This piece closes the downstream side of a small check valve and leads high purity gas at 207 bar into the line. Measure upstream from its own gasket plane.

The line end is a 1/4 male face seal: 9/16-18 UNF-2A, bead on 7.85 mm and 0.4 mm proud, nose 11.7 mm to 3.1 and 12.2 mm to 4.8, bore 4.6 mm, with 15.7 mm kept free for the nut.

Inside sits a plate that stops the valve's poppet. It is 17.8 mm across and 1.2 mm thick, with six 3 mm notches round its rim and holes within a 14.1 mm circle. Its downstream face is at 19.3 and pushes downstream with 90 N. It must not fall out.

The inlet half is 316L and is joined for good at 22.2. It has a 19 mm bore, a 21.7 mm outside, and a 20.5 mm recess whose rim reaches down to 21.8.

Ten thousand a year; fitters must always be able to read the flow direction.

A permanent joint to a 316L half, with no seal to age, means a weld between like metals. The body is turned from 316L round bar in two chuckings, with the socket and weld face bored in the same one.

The stop plate rests on a shoulder between 16 and 18 mm, so its 90 N goes into solid metal. Six stakes, set between the notches, only keep it from falling back.

Behind the plate a 0.6 mm recess joins the flow from holes and notches. A cone at 20° to the end face then leads it into the 4.6 mm bore, and a small boring bar can reach it.

The weld face carries a 20.45 mm spigot, 0.4 mm long, that centres in the recess and melts into the seam. A low lip outside adds metal to the bead.

The arrow is engraved 0.15 mm deep in the barrel, since ink would wear off.

The model, in build123d:

```python
"""Outlet body as it is in the finished valve: stakes pushed over the stop plate, ripples in the weld.

Machine it as outlet_blank(), which has neither, and push the stakes over the plate once it is in.
Past stakes cut beforehand the plate would enter by its notches, and could fall out the same way.
Z runs upstream from the gasket plane. LENGTH is the whole valve's, and SEAM_Z, ARROW_X, SEAT_Z and STOP_Z
count from the valve's inlet end.
"""

from math import radians, tan
from build123d import *

LENGTH = 45.7
END_L = 15.7
THREAD_D = 14.29
THREAD_END = 12.2
BEAD_D, BEAD_W, BEAD_H = 7.85, 1.6, 0.4
TIP_D, TIP_L, TIP_CHAMFER = 11.7, 3.1, 0.4
NOSE_D, NOSE_L = 12.2, 4.8
NECK_D, NECK_R = 12.1, 0.5
MOUTH_D = 5.4
BORE_D, MOUTH_L = 4.6, 1.5  # the mouth tapers into the bore
BARREL_D = 21.7
SEAM_Z = 23.5
WELD_W, WELD_H = 2.0, 0.2  # a turned lip that the weld melts
RIPPLES, RIPPLE_BOW, RIPPLE_R = 180, 0.3, 0.05  # one for each pulse of the arc
ARROW_X = 25.4
ARROW_L, ARROW_W, ARROW_HEAD_L, ARROW_HEAD_W = 3.8, 0.5, 1.5, 1.0
ARROW_DEPTH = 0.15
EDGE = 0.2
POPPET_L = 6.3
SQUEEZE = 0.4
LIFT = 0.9  # how far the poppet's rubber lip rises off its seat; the weld's shrinkage takes about 0.1 of it
STOP_T = 1.2
SEAT_Z = 17.6
CHAMBER_D, SOCKET_D = 16.0, 18.0
STAKES, STAKE_W, STAKE_L, STAKE_H = 6, 1.5, 0.4, 0.25
RECESS_L, CONE_ANGLE = 0.6, 20
ROOT_D, STEP_D, STEP_L, STEP_PLAY = 19.0, 20.5, 0.4, 0.05
STROKE = SQUEEZE + LIFT
STOP_Z = SEAT_Z + POPPET_L + STROKE
OUTLET_L = LENGTH - SEAM_Z
OUTLET_SHOULDER_Z = LENGTH - STOP_Z - STOP_T
OUTLET_LEDGE_Z = OUTLET_SHOULDER_Z + STOP_T + 2 * STAKE_H
CONE_Z = OUTLET_SHOULDER_Z - RECESS_L
CONE_L = (CHAMBER_D - BORE_D) / 2 * tan(radians(CONE_ANGLE))


def corner(sketch, d, z):
    """The corner of a half section at this diameter and length."""
    return sketch.vertices().sort_by_distance((d / 2, z, 0))[0]


def body_half(seam_z):
    """What both halves share: the male end, the barrel, the weld lip and the bore."""
    with BuildPart() as half:
        with BuildSketch(Plane.XZ) as section:
            with BuildLine():
                bead = ThreePointArc((BEAD_D / 2 - BEAD_W / 2, BEAD_H), (BEAD_D / 2, 0), (BEAD_D / 2 + BEAD_W / 2, BEAD_H))
                outside = Polyline(
                    bead @ 1,
                    (TIP_D / 2, BEAD_H),
                    (TIP_D / 2, TIP_L),
                    (NOSE_D / 2, TIP_L + (NOSE_D - TIP_D) / 2),
                    (NOSE_D / 2, NOSE_L),
                    (THREAD_D / 2, NOSE_L + (THREAD_D - NOSE_D) / 2),
                    (THREAD_D / 2, THREAD_END - (THREAD_D - NECK_D) / 2),
                    (NECK_D / 2, THREAD_END),
                    (NECK_D / 2, END_L),
                    (BARREL_D / 2, END_L),
                    (BARREL_D / 2, seam_z - WELD_W / 2))
                lip = ThreePointArc(outside @ 1, (BARREL_D / 2 + WELD_H, seam_z), (BARREL_D / 2, seam_z + WELD_W / 2))
                Polyline(lip @ 1, (BORE_D / 2, seam_z + WELD_W / 2), (BORE_D / 2, MOUTH_L), (MOUTH_D / 2, BEAD_H), bead @ 0)
            make_face()
            chamfer(corner(section, TIP_D, BEAD_H), TIP_CHAMFER)
            fillet(corner(section, NECK_D, END_L), NECK_R)
        revolve(axis=Axis.Z)
    return half.part


def socket_and_joint(shoulder_z, ledge_z, seam_z, step_d, face_z):
    """A half's room from the chamber outward: the disc's socket, the ledge for the stakes, the root and the stepped weld face."""
    return [(CHAMBER_D / 2, shoulder_z), (SOCKET_D / 2, shoulder_z), (SOCKET_D / 2, ledge_z), (ROOT_D / 2, ledge_z),
            (ROOT_D / 2, seam_z), (step_d / 2, seam_z), (step_d / 2, face_z), (BARREL_D, face_z), (BORE_D / 2, LENGTH)]


def flow_arrow():
    """Points along x from its tail."""
    neck = ARROW_L - ARROW_HEAD_L
    side = [(0, -ARROW_W / 2), (neck, -ARROW_W / 2), (neck, -ARROW_HEAD_W / 2)]
    return [*side, (ARROW_L, 0), *[(x, -y) for x, y in reversed(side)]]


def outlet_blank():
    step_d = STEP_D - STEP_PLAY
    with BuildPart() as body:
        add(body_half(OUTLET_L))
        shoulder = body.edges().filter_by(GeomType.CIRCLE).filter_by_position(Axis.Z, END_L - 0.01, END_L + 0.01)
        chamfer(shoulder.sort_by(SortBy.RADIUS)[-1], EDGE)
        # The cone that leads the gas into the bore, and the socket for the stop
        with BuildSketch(Plane.XZ) as room:
            Polygon((BORE_D / 2, CONE_Z - CONE_L), (CHAMBER_D / 2, CONE_Z),
                    *socket_and_joint(OUTLET_SHOULDER_Z, OUTLET_LEDGE_Z, OUTLET_L, step_d, OUTLET_L - STEP_L), align=None)
            fillet(corner(room, CHAMBER_D, CONE_Z), NECK_R)
            chamfer(corner(room, step_d, OUTLET_L), EDGE / 2)
        revolve(axis=Axis.Z, mode=Mode.SUBTRACT)
        with BuildSketch(Plane((0, BARREL_D / 2, LENGTH - ARROW_X), x_dir=(0, 0, -1), z_dir=(0, 1, 0))):
            Polygon(*flow_arrow(), align=None)
        extrude(amount=ARROW_DEPTH, both=True, mode=Mode.SUBTRACT)
    return body.part


blank = outlet_blank()
ledge_z = OUTLET_LEDGE_Z
weld = Location((0, 0, OUTLET_L), (180, 0, 0))

toe_r = BARREL_D / 2 + 1.2 * RIPPLE_R  # a ripple fades out toward the bead's edges
with BuildPart() as ripple:
    with BuildLine() as crescent:
        ThreePointArc((toe_r, 0, -WELD_W / 2), (BARREL_D / 2 + WELD_H, RIPPLE_BOW, 0), (toe_r, 0, WELD_W / 2))
    with BuildSketch(Plane(crescent.line @ 0.5, x_dir=(-1, 0, 0), z_dir=(0, 0, 1))):
        RegularPolygon(RIPPLE_R, 3)
    sweep()
with BuildPart() as body:
    add(blank)
    with BuildSketch(Plane.XY.offset(ledge_z - STAKE_H)) as stakes:
        with PolarLocations(SOCKET_D / 2, STAKES):
            Rectangle(2 * STAKE_L, STAKE_W)
    extrude(amount=-STAKE_H)
    extrude(stakes.sketch, STAKE_H, mode=Mode.SUBTRACT)
    with Locations(weld), PolarLocations(0, RIPPLES):
        add(ripple.part, mode=Mode.SUBTRACT)

result = body.part
```
